A camera gimbal hangs from this plate, which floats on soft bushes under a drone. Axes: x aft, y to starboard, z up from the plate's underside.

- Bushes at (±50, ±49): one above and one below, 13 mm across, with 9 mm necks 1 mm long that meet in the plate.
- The gimbal's housing bolts on underneath with M3 screws at (-41, ±6.5) and (-30.5, ±6.5). Gimbal and camera weigh about 1 kg and see 4 g.
- The gimbal's bridge swings 30° each way about an x axis at z = -29. It fills x = ±14.5. At full roll its top edge climbs outward at 18° and passes z = 0 at y = ±30.
- As the camera tilts and rolls, its tail sweeps out to 32.6 mm from the roll axis. It passes z = 0 at up to y = ±15 and rises to z = 3, within x = 0 to 35; keep 4 mm clear of it.
- Cable clips, 5 x 15 mm, are stuck underneath at (-54, 27) and (-44, 27).
- 60 a year, light.

The bridge has to come up on both sides of the plate, so the shape is a bow tie: 116 x 114 mm over its ears, but only 48 mm wide at the waist. The gimbal is to hang 3 mm lower than the brief has it, for the sake of the camera's tail, so at full roll the bridge's sloping top edge will pass just under 5 mm below the waist's edge, and the flanks open out from x = ±18, clear of its faces.

It is laser cut from 6061-T6, tumbled so that no burr cuts the gel, and anodised. The sheet is 2 mm, which the two 1 mm bush necks fill exactly. The ears reach 8 mm from the hole centres, so the 13 mm bushes bear on metal all round.

A window from x = -6 to 44, 36 mm wide, lets the camera's tail through. With the roll axis at z = -29 its long edges would lie 34.1 mm from the axis, and the tail, which sweeps to 32.6 mm, would pass them by 1.5 mm, not 4. A window wide enough, 45 mm, would leave only 1.5 mm of metal on each side of the waist. So the housing's designer is asked for a housing 3 mm taller between roll axis and plate, which costs about 4 g: the axis then lies at z = -32, the gap is 4.1 mm, and M3 x 8 screws reach 6 mm into the housing. The gimbal's video aerial is to be turned 20° forward on its screw, which keeps its tip 3.6 mm off the ground at full roll; hanging straight, it would now touch. Three 16 mm holes save mass. The fourth corner has none, because the cable clips need the surface there.

The model, in CadQuery:

```python
"""Damped plate. Waisted, so that the bridge can swing up beside it, with a window for the camera's tail."""

import cadquery as cq

THICK = 2
M3_CLEAR = 3.4
STANDOFF_AT = (50, 49)
DAMPER_NECK = 9
WAIST, DAMPED_EAR, TAIL_WINDOW = 24, 8, (-6, 44, 36)  # the window suits a roll axis 32 below the plate
BRIDGE_GAP = 26
HOUSING_SCREWS = [(x, y) for x in (-41, -30.5) for y in (-6.5, 6.5)]

(x, y), (front, rear, width) = STANDOFF_AT, TAIL_WINDOW
quarter = [(BRIDGE_GAP / 2 + 5, WAIST), (x - DAMPED_EAR, y + DAMPED_EAR), (x + DAMPED_EAR, y + DAMPED_EAR)]
half = [(-a, b) for a, b in quarter[::-1]] + quarter

window = (
    cq.Workplane("XY")
    .center((front + rear) / 2, 0)
    .rect(rear - front, width)
    .extrude(THICK)
    .edges("|Z")
    .fillet(8)
)

plate = (
    cq.Workplane("XY")
    .polyline(half + [(a, -b) for a, b in half[::-1]])
    .close()
    .extrude(THICK)
    .edges("|Z")
    .fillet(6)
    .cut(window)
    .faces(">Z")
    .workplane(origin=(0, 0, 0))
    .rarray(2 * x, 2 * y, 2, 2)
    .hole(DAMPER_NECK)
    .pushPoints(HOUSING_SCREWS)
    .hole(M3_CLEAR)
    .pushPoints([(-43, -28), (43, -29), (43, 29)])
    .hole(16)
)

result = plate
```
